The part carries the front idler of a rubber track and slides forward in the track frame to tension it. All sizes start from the axle's centre.

- Axle: 35 mm, crosswise, with a wheel on each side.
- Guide channel: 102 mm wide, floor 103 mm below, roof 32 mm above. The floor begins 25 mm behind the axle, the roof 105 mm behind. At least 100 mm of the part must lie under the roof. These places are for a new track, taut. To fit a track, the part runs back up to 42 mm, where the idler meets the first road wheel. That wheel's axle, 35 mm thick, crosses the channel 297 mm behind and 62 mm below.
- An M24 rod pushes forward from behind, 90 mm above the axle.
- The track pulls the axle back with up to 38 kN.
- The track's guide horns sweep a circle of 130 mm radius round the axle, and run off rearward 130 mm above it.
- Mud, water, stones.
- Needed: 120 a year.

The rod pushes 90 mm above the axle, over the channel's roof, so the block needs a horn that rises in front of the roof. One thick profile does it all: S355 plate of 100 mm, flame cut, then drilled and tapped. The thickness comes from the channel, with 1 mm of play a side. Rolled plate may come about 2 mm over, which would take all the play, so any over 101 mm is milled down to 100. Strength would need less: where the horn leaves the body it is about 95 mm deep and sees 38 kN × 59.5 mm, only 15 MPa.

The body is 133.5 mm high, so it slides with 1.5 mm of play, and its tail reaches 235 mm behind the axle, 130 of it under the roof with a new track. A tail of 205 mm would be enough only with a new track: after 30 mm of tensioning, 70 mm would be left. This one keeps 100 mm under the roof up to there; run back by 42 mm, it still stops 2.5 mm short of the road wheel's axle. The horn ends 117 mm above the axle, 13 mm under the track's guide horns. The M24 thread is 40 mm deep, over one and a half diameters. The axle hole is 35.3 mm, and the corners are round.

CAD program (CadQuery, mm):

```python
"""Idler slider. X runs rearward and Y up, with the axle's centre at (-895, 203); Z runs across, from one side face."""

import cadquery as cq

PITCH = {3: 0.5, 4: 0.7, 5: 0.8, 6: 1, 8: 1.25, 10: 1.5, 12: 1.75, 16: 2, 20: 2.5, 24: 3}  # ISO coarse threads
IDLER_R = 162
CARCASS = 24
LUG_H = 17
IDLER_Y, IDLER_Z = -895, IDLER_R + CARCASS + LUG_H
BEARING_D = 35
FRAME_LOW = 85
FRAME_TOP = 250
STRIP_T = 10
STRIP_IN = 5
SLIDER_T, SLIDER_TAIL, HORN_Y, HORN_Z = 100, -660, -850, 320
TENSION_Z = 293
TENSION_DEPTH = 36


def outline(thickness, *corners):
    """A plate on a polygon through (x, y, radius), with its corners round."""
    plate = cq.Workplane("XY").polyline([c[:2] for c in corners]).close().extrude(thickness)
    for x, y, radius in corners:
        plate = plate.edges(cq.selectors.NearestToPointSelector((x, y, thickness / 2))).fillet(radius)
    return plate


def tapped(body, d, depth):
    """A blind thread, and its core hole three pitches deeper."""
    return body.cboreHole(round(d - PITCH[d] + 0.01, 1), d, depth, depth + 3 * PITCH[d])


low, high = FRAME_LOW + STRIP_IN + STRIP_T, FRAME_TOP - STRIP_IN - STRIP_T - 1.5
slider = outline(
    SLIDER_T,
    (SLIDER_TAIL, low, 8),
    (SLIDER_TAIL, high, 8),
    (HORN_Y, high, 8),
    (HORN_Y, HORN_Z, 8),
    (IDLER_Y - 15, HORN_Z, 15),
    (IDLER_Y - 50, 245, 30),
    (IDLER_Y - 50, 160, 30),
    (IDLER_Y + 10, low, 20),
)
slider = (
    slider.copyWorkplane(cq.Workplane("XY", origin=(0, 0, SLIDER_T)))
    .pushPoints([(IDLER_Y, IDLER_Z)])
    .hole(BEARING_D + 0.3)
)
slider = tapped(
    slider.copyWorkplane(cq.Workplane("YZ", origin=(HORN_Y, 0, 0))).pushPoints([(TENSION_Z, SLIDER_T / 2)]),
    24,
    TENSION_DEPTH + 4,
)

result = slider
```
